A caster's 8 mm stainless stem has to turn freely and slide 8 mm up and down in a plastic chassis, in mud and water, without grease. The bearing for it sits in a sleeve of 12 mm bore and 20 mm length; measured up from the sleeve's lower face, a 16 mm collar on the stem carries the nose at -1.5 mm, and a 15 mm clip on the stem, at 30.5 mm when the mower stands, must be stopped after its 8 mm drop. If the wheel jams against a kerb, the drive pushes it with 50 N, 53 mm below that face; 100,000 are needed a year, fitted from below by hand.

Acetal runs dry on stainless steel and doesn't swell in water, so one moulded piece can be both bearing and stop. A jammed wheel presses the lower end with roughly 50 × (53 + 20) / 20 = 183 N. Over 8 × 10 mm that is 2.3 MPa, which acetal carries easily.

The bore is 8.2 mm, drilled straight after moulding. The 1.5 mm flange rests on the collar, and the top ends at 22.5 mm, where the clip lands after 8 mm.

It holds itself: two barbs, 0.45 mm proud, click over the sleeve's upper edge with 0.3 mm to spare. A 2 mm slit lets the top close while it is pushed in. Once the stem is through, only 0.1 mm is left on each side, so the barbs can't let go.

The part in build123d (millimetres):

```python
"""Caster bush. It snaps into its sleeve from below, and the stem keeps its two barbs from closing."""

import math
from build123d import *

def tan(degrees):
    return math.tan(math.radians(degrees))


FLOOR_Z = 88
STEM_D = 8
SLEEVE_TOP = 108
BUSH_D = 12
BUSH_FLANGE = 1.5
BUSH_BARB = 2.5
BUSH_ROOM = 0.3  # between the barbs and the sleeve's top


def outline(points, plane=Plane.XY, corner=0):
    """A polygon on a plane, with rounded corners if asked."""
    face = Face(Wire.make_polygon(points))
    return plane * (face.fillet_2d(corner, face.vertices()) if corner else face)


def section(points):
    """The half section (r, z) of a round piece."""
    return outline(points, Plane.XZ)


def pad(x0, x1, y0, y1, r, z0, z1, draft=1, inset=0):
    """A block with round corners, of that size at z0, that narrows toward z1."""
    rims = [(z0, inset), (z1, inset + abs(z1 - z0) * tan(draft))]
    return Solid.make_loft([outline([(x0 + i, y0 + i), (x1 - i, y0 + i), (x1 - i, y1 - i), (x0 + i, y1 - i)], Plane.XY.offset(z), r and r - i).outer_wire() for z, i in rims], True)


bore, r, length = STEM_D / 2 + 0.1, BUSH_D / 2 - 0.02, SLEEVE_TOP - FLOOR_Z
with BuildPart() as barbs:
    revolve(section([(r - 1, length + BUSH_ROOM), (r + 0.45, length + BUSH_ROOM), (r + 0.45, length + BUSH_ROOM + 0.5), (r - 0.5, length + BUSH_BARB), (r - 1, length + BUSH_BARB)]), Axis.Z)
    add(pad(-8, 8, -3.5, 3.5, 0, length, length + BUSH_BARB, 0), mode=Mode.INTERSECT)
with BuildPart() as bush:
    revolve(section([(bore + 0.4, -BUSH_FLANGE), (8, -BUSH_FLANGE), (8, 0), (r, 0), (r, length + 0.6), (r - 0.6, length + BUSH_BARB), (bore, length + BUSH_BARB), (bore, 0.4 - BUSH_FLANGE)]), Axis.Z)
    add(barbs.part)
    add(pad(-1, 1, -8, 8, 0, length - 8, length + BUSH_BARB, 0), mode=Mode.SUBTRACT)

result = bush.part
```
